- At the air-inlet end of an outdoor generator house, a strip stays open between the fuel tank and the inlet screen. This part closes it. The rain hood ends above it, so driving rain hits it directly.
- Datum: x inward from the end's outer face, y from the middle, z from the ground.
- Below: the tank's top is at z 725. The side walls' 2 mm feet lie on it from y ±956 outward. Within y ±911 only the tank's 5 mm end plate reaches that height, at x 0 to 5; the deck behind it lies at z 710 and drains through three 60 x 8 mm holes in that plate.
- Above: the screen stands at z 915, from x 2 to 37. It weighs 26.5 kg, plus two ribs of 4.7 kg, 36 kg in all, and may rest here while it is fitted.
- Sides: the walls' corner flanges lie at x 0 to 2, from y ±946 outward. Their 7 mm screw holes are at y ±959, z 770 and 870.
- No air has to pass.
- Yearly need: 400.

This is a closing strip that must also bear the screen for a while. A shallow channel, laser-cut and folded from 2 mm DC01 and powder coated, does it with two bends and no weld.

- The web is 188 mm high, from the walls' feet at z 727 to the screen at z 915.
- Both edges fold inward by 28 mm. The upper one is a shelf for the screen, the lower one rests on the walls' feet. Rain runs down the web onto the tank's end plate, whose outer face is only 2 mm further out, so some can creep in through the 2 mm slit left above the plate. It falls on the deck and drains; how much comes in is to be tested.
- It is 1944 mm long and laps 26 mm behind each wall's flange. The screws sit in the middle of that lap, 13 mm from either edge.
- Four 5 mm holes let the screws form their own threads, so no nuts are needed behind.
- If the screen's 353 N rests on it, the web alone sees 353 × 1918 / 8 / (2 × 188² / 6) = 7 MPa.

CAD program (OpenSCAD, mm):

```openscad
// Inlet sill.

$fn = 96;

SHEET = 2;
BEND = 2;  // inside radius
PILOT = 5;  // for thread-forming 6.3 screws
HALF = 1016;
WALL_Z = [725, 2930];
CORNER_FLANGE = 70;
SILL_TOP = 915;
SCREEN_HALF = 972;
SILL_BOTTOM = WALL_Z[0] + SHEET;
SILL_EDGE = 30;
END_SCREW_Z = [770, 870];
END_SCREW_Y = HALF - (CORNER_FLANGE - 13);
eps = 0.1;

// The sill's outline in x and z, moved in by inset, with its two bends rounded.
module outline(inset, radius, edge) {
    low = SILL_BOTTOM + inset;
    high = SILL_TOP - inset;
    hull() {
        for (z = [low + radius, high - radius])
            translate([SHEET + inset + radius, z]) circle(r = radius);
        translate([edge - 1, low]) square([1, high - low]);
    }
}

// A folded strip, open towards +x.
module fold() {
    rotate([90, 0, 0])
        linear_extrude(height = 2 * SCREEN_HALF, center = true)
            difference() {
                outline(0, BEND + SHEET, SILL_EDGE);
                outline(SHEET, BEND, SILL_EDGE + eps);
            }
}

// Holes along +x from the end wall's face.
module drill(diameter, depth = 8) {
    for (y = [-END_SCREW_Y, END_SCREW_Y], z = END_SCREW_Z)
        translate([0, y, z]) rotate([0, 90, 0]) cylinder(d = diameter, h = depth);
}

difference() {
    fold();
    drill(PILOT);
}
```
